Lower half of a robotic mower's sealed chassis; 60,000 a year, IP45. Datum: ground, drive axle (x=0, rear positive), centreline; mm; points (x,±y).

- Lid: its groove takes a 4 high tongue above rim z 178, outline (-395,72) (-335,72) (-255,155) (40,155) (150,118); 4.2 screws at (-404.5,40) (-326,95) (-268,153) (-165,164.5) (-62,164.5) (48,161) (138,131) (159.5,50).
- Gearmotors: axis z 126, flanges at y ±166 over a 1.5 rubber gasket squeezed to 1.2, 56 spigot, screws on a 54 square, 10 N·m each.
- Cutting unit: axis x -170, 120 opening, flange underside z 117 over a 2.8 rubber bead on radius 63.5; four screws on radius 74 at 45°; shield stops at z 100 with 100 N.
- Front axle: top z 112, screws (-378,48) (-346,48).
- Battery: 46x204x74, 1.2 kg, centre x -264.
- Board feet: (-68,91,128) (120,91,82); coil board (-362,28,134).
- Two 16 mm sockets: front wall, y ±18, z 156.
- Cables along the side walls, z 163: 4 mm looms at y ±128, two 2.4 mm charging wires at y -138, the battery's 5 mm lead at y 138.

Stay 55 above ground.

One moulding has to carry the drives and keep water out. Glass-filled PP is stiff enough at 3 mm and takes up hardly any water. It is injection moulded with 1.4° of draft on the walls outside and 1.3° inside. A slide forms each gearmotor's pad, and a third one the socket holes in the front wall. Above the rim the tongue's outer face leans inward by 1°. If the wall's draft ran on up to the tongue's top, that would stand out 0.1 mm on each side and catch in the upper half of the mould.

The floor lies at z 112 in front, level with the front axle, and drops to 66 at the rear, so that the gearmotors' pads fit whole into the side walls. At 10 N·m each pad screw takes 10 / (4 × 0.0382) = 65 N.

The screw holes for pads, cutting unit and front axle are blind, so no screw opens the room to water. Lands 2 mm high carry the cutting unit's flange and leave the 2.8 mm bead 2 mm of height. A collar under the floor, tied to the four screw bosses by ribs, keeps the floor flat beneath that bead. The same bosses reach down to z 100 and take the shield's stop.

Ribs 16 mm high form the battery's cradle.

The model, in FreeCAD:

```python
"""Tub."""

import math
import FreeCAD as App
import Part
from FreeCAD import Vector

AXLE_Z = 126
DISC_X = -170
CUT_HEIGHT = 50
CUT_HIGH = 60
WALL = 3
DRAFT = 1
PILOT = 3.3
BOSS = 8.2
SMALL_PILOT = 2.3
SMALL_BOSS = 6
SIDES = (-1, 1)
TUB_PLAN, TUB_CORNER, TUB_DRAFT = [(-395, 72), (-335, 72), (-255, 155), (40, 155), (150, 118)], 22, 1.5
FLOOR_Z, WELL_Z, WELL_X, RIM_Z = 112, 66, (-52, -6), 178
FLANGE = 14.5
TONGUE = 4
RIM_SCREWS = [(x, s * y) for s in SIDES for x, y in ((-404.5, 40), (-326, 95), (-268, 153), (-165, 164.5), (-62, 164.5), (48, 161), (138, 131), (159.5, 50))]
INLET_Y = 18
INLET_Z = 156
INLET_D = 16
LOOM_D, WIRE_D, WIRE_PITCH = 4, 2.4, 3.2
COMB_X, COMB_Z, LOOM_Y, WIRES_Y = (-236, -130), 163, 128, 138  # slotted ribs lead the looms along the tub's walls
COMB_Y = LOOM_Y - 6
BRIDGE_SCREWS = [(x, s * 48) for x in (-378, -346) for s in SIDES]
BATTERY_X = -264
BATTERY_SIZE = (46, 204, 74)
TRAY_FEET = [(x, s * 91, z) for x, z in ((-68, FLOOR_Z + 16), (120, WELL_Z + 16)) for s in SIDES]
COIL_X = -362
COIL_Z = 134
COIL_HOLES = 56
GASKET_FITTED = 1.2
PAD_Y = 166
PAD_BORE = 56
PAD_SCREWS = 54
OPENING_R, DRUM_SCREW_R, LIP_T = 60, 74, 2
BEAD_R = 63.5
SHIELD_RIB = CUT_HEIGHT + 40


def curves(points, blends):
    """The lines and blends of a closed outline, as Bezier poles. A corner is rounded from so far before it to so far after it; 0 leaves it sharp."""
    corners, poles = [], []
    for k, (p, blend) in enumerate(zip(points, blends)):
        ways = [points[k - 1] - p, points[(k + 1) % len(points)] - p]
        corners.append([p + way * min(blend / way.Length, 0.45) for way in ways])
    for k, (p, blend) in enumerate(zip(points, blends)):
        if blend:
            poles.append([corners[k][0], p, corners[k][1]])
        poles.append([corners[k][1], corners[(k + 1) % len(points)][0]])
    return poles


def outline(points, blends):
    edges = []
    for poles in curves(points, blends):
        if len(poles) > 2:
            curve = Part.BezierCurve()
            curve.setPoles(poles)
        else:
            curve = Part.LineSegment(*poles)
        edges.append(curve.toShape())
    return Part.Wire(edges)


def inset(points, by):
    """A flat polygon with each side moved inward."""
    points = [Vector(x, y, 0) for x, y in points]
    following = points[1:] + points[:1]
    turn = math.copysign(1, sum(a.cross(b).z for a, b in zip(points, following)))
    normals = [Vector(0, 0, turn).cross(b - a).normalize() for a, b in zip(points, following)]
    moved = [p + (normals[k - 1] + normals[k]) * (by / (1 + normals[k - 1].dot(normals[k]))) for k, p in enumerate(points)]
    return [(p.x, p.y) for p in moved]


def both_sides(half):
    """A plan outline from its right half."""
    return [(x, -y) for x, y in reversed(half) if y] + list(half)


def across(profile, blends, grow=0, reach=300):
    """A side profile (x, z), drawn right across the mower."""
    wire = outline([Vector(x, -reach, z) for x, z in inset(profile, -grow)], blends)
    return Part.Face(wire).extrude(Vector(0, 2 * reach, 0))


def upright(plan, blend, z0, z1, shrink0=0, shrink1=0):
    """A plan outline drawn from z0 to z1, and moved inward so far at each."""
    blends = [blend] * len(plan)
    rings = [outline([Vector(x, y, z) for x, y in inset(plan, by)], blends) for z, by in ((z0, shrink0), (z1, shrink1))]
    if shrink0 != shrink1:
        return Part.makeLoft(rings, True, True)
    return Part.Face(rings[0]).extrude(Vector(0, 0, z1 - z0))


def lean(height, angle=DRAFT):
    return abs(height) * math.tan(math.radians(angle))


def post(x, y, tip, root, d, angle=DRAFT):
    """An upright round boss, d across at its tip and thicker toward its root."""
    base, way = Vector(x, y, tip), Vector(0, 0, math.copysign(1, root - tip))
    if angle:
        return Part.makeCone(d / 2, d / 2 + lean(root - tip, angle), abs(root - tip), base, way)
    return Part.makeCylinder(d / 2, abs(root - tip), base, way)


def pin(x, y, z0, z1, d):
    return post(x, y, z0, z1, d, 0)


def cored(x, y, mouth, bottom, d):
    """A cored hole, d across at its mouth, with half a degree of draft."""
    return post(x, y, bottom, mouth, d - 2 * lean(mouth - bottom, 0.55), 0.55)


def boss(x, y, tip, root, d=BOSS, pilot=PILOT):
    return post(x, y, tip, root, d).cut(cored(x, y, tip, root, pilot))


def rib(a, b, tip, root, t, angle=0.6):
    """An upright rib from a to b in plan, t thick at its tip."""
    a, b = Vector(a[0], a[1], 0), Vector(b[0], b[1], 0)
    side = (b - a).normalize().cross(Vector(0, 0, t / 2))
    plan = [(p.x, p.y) for p in (a - side, b - side, b + side, a + side)]
    return upright(plan, 0, tip, root, 0, -lean(root - tip, angle))


def polar(r, angle):
    return r * math.cos(math.radians(angle)), r * math.sin(math.radians(angle))


def circle_of(r, count, start=0):
    return [polar(r, start + 360 * k / count) for k in range(count)]


def tub_prism(depth, z0, z1, slope=0):
    """The chassis' plan, so far inside the outer face of the tub's wall at the rim; slope: how it narrows away from the rim, up or down, in degrees; a prism that runs through the rim gets slightly less, and widens up to its top."""
    return upright(both_sides(TUB_PLAN), TUB_CORNER - 0.4 * depth, z0, z1, depth + lean(z0 - RIM_Z, slope), depth + lean(z1 - RIM_Z, slope))


def tub_body(depth, top=220):
    profile = [(-430, FLOOR_Z), (WELL_X[0], FLOOR_Z), (WELL_X[1], WELL_Z), (180, WELL_Z), (180, top), (-430, top)]
    return tub_prism(depth, 50, RIM_Z + TONGUE + depth, TUB_DRAFT).common(across(profile, [0, 8, 8, 0, 0, 0], -depth))


def on_axle(shape, side):
    """Lays a piece's z along the drive axle, pointing out of that side, and its y upright."""
    turn = App.Rotation(Vector(0, 0, 1), 90 + 90 * side) * App.Rotation(Vector(1, 0, 0), 90)
    return shape.transformed(App.Placement(Vector(0, 0, AXLE_Z), turn).toMatrix())


def pad_screws():
    return [(sx * PAD_SCREWS / 2, sy * PAD_SCREWS / 2) for sx in SIDES for sy in SIDES]


def drum_screws():
    return [(DISC_X + x, y) for x, y in circle_of(DRUM_SCREW_R, 4, 45)]


def inlet_hole(side):
    return Part.makeCylinder((INLET_D + 0.4) / 2, 38, Vector(TUB_PLAN[0][0] - 30, side * INLET_Y, INLET_Z), Vector(1, 0, 0))


def comb(x, side):
    """A rib on the tub's wall, with a slot that grips a loom and one for the two charging wires or the battery's lead."""
    slots = [(LOOM_Y, LOOM_D), (WIRES_Y, WIRE_PITCH + WIRE_D)]
    rooms = [upright([(x + a, side * y + b) for a, b in both_sides([(-3, w / 2), (3, w / 2)])], 0, COMB_Z - LOOM_D / 2, COMB_Z + 7, 0, -0.1) for y, w in slots]
    return rib((x, side * COMB_Y), (x, side * 160), COMB_Z + 6, FLOOR_Z, 1.6).cut(rooms)


floor, stop = FLOOR_Z + WALL, SHIELD_RIB + CUT_HIGH - CUT_HEIGHT

room = tub_body(WALL)
room = room.cut([boss(x, y, z, z - 13.5) for x, y, z in TRAY_FEET])
room = room.cut([post(x, y, floor + 11, FLOOR_Z, BOSS) for x, y in BRIDGE_SCREWS])
room = room.cut([boss(COIL_X, s * COIL_HOLES / 2, COIL_Z, FLOOR_Z, SMALL_BOSS, SMALL_PILOT) for s in SIDES])
room = room.cut([post(x, y, floor + LIP_T, FLOOR_Z, BOSS) for x, y in drum_screws()])
thick, long, _ = BATTERY_SIZE
cradle = [BATTERY_X + s * (thick / 2 + 1.5) for s in SIDES]
room = room.cut([rib((x, -reach), (x, reach), floor + 16, FLOOR_Z, 2) for x, reach in zip(cradle, (TUB_PLAN[2][1], COMB_Y - 4))])  # the battery's cradle
for s in SIDES:
    room = room.cut(rib((BATTERY_X - 15, s * (long / 2 + 1.5)), (BATTERY_X + 15, s * (long / 2 + 1.5)), floor + 16, FLOOR_Z, 2))
    room = room.cut(rib((cradle[1], s * 100), (-84, s * 100), floor + 10, FLOOR_Z, 2))
    room = room.cut([comb(x, s) for x in COMB_X])
room = room.removeSplitter()

tub = tub_body(0, RIM_Z - 1)
tub = tub.fuse(tub_prism(-FLANGE, RIM_Z - WALL, RIM_Z))
tub = tub.fuse(tub_prism(0, RIM_Z, RIM_Z + TONGUE, DRAFT))  # the tongue leans inward, so that the upper half of the mould comes off it
tub = tub.fuse([post(x, y, RIM_Z - 15, RIM_Z - 1, BOSS) for x, y in RIM_SCREWS])
tub = tub.fuse([post(x, y, stop, floor - 1, BOSS) for x, y in drum_screws()])
collar = post(DISC_X, 0, stop + 1, floor - 1, 2 * BEAD_R + 2).cut(post(DISC_X, 0, floor - 1, stop + 1, 2 * BEAD_R - 2.4))
tub = tub.fuse(collar)  # a collar keeps the floor flat under the bellows' bead
tub = tub.fuse([rib((DISC_X + x, y), screw, stop + 1.5, floor - 1, 2.4) for (x, y), screw in zip(circle_of(BEAD_R, 4, 45), drum_screws())])
for s in SIDES:  # the gearmotors' pads
    tub = tub.fuse(on_axle(post(0, 0, PAD_Y - GASKET_FITTED, 148, PAD_BORE + 7), s))
    tub = tub.fuse([on_axle(post(x, y, PAD_Y, 148, BOSS), s) for x, y in pad_screws()])
tub = tub.removeSplitter()
tub = tub.cut(room)
for s in SIDES:
    tub = tub.cut(on_axle(cored(0, 0, PAD_Y, 140, PAD_BORE + 0.4), s))
    tub = tub.cut(inlet_hole(s))
    tub = tub.cut([on_axle(cored(x, y, PAD_Y, PAD_Y - 12, PILOT), s) for x, y in pad_screws()])
tub = tub.cut([cored(x, y, RIM_Z, RIM_Z - 16, PILOT) for x, y in RIM_SCREWS])
tub = tub.cut([cored(x, y, FLOOR_Z, floor + 9, PILOT) for x, y in BRIDGE_SCREWS])
tub = tub.cut([cored(x, y, floor + LIP_T, FLOOR_Z - 10, PILOT) for x, y in drum_screws()])
tub = tub.cut(pin(DISC_X, 0, FLOOR_Z - 1, floor + 1, 2 * OPENING_R))

result = tub.removeSplitter()
Part.show(result)
```
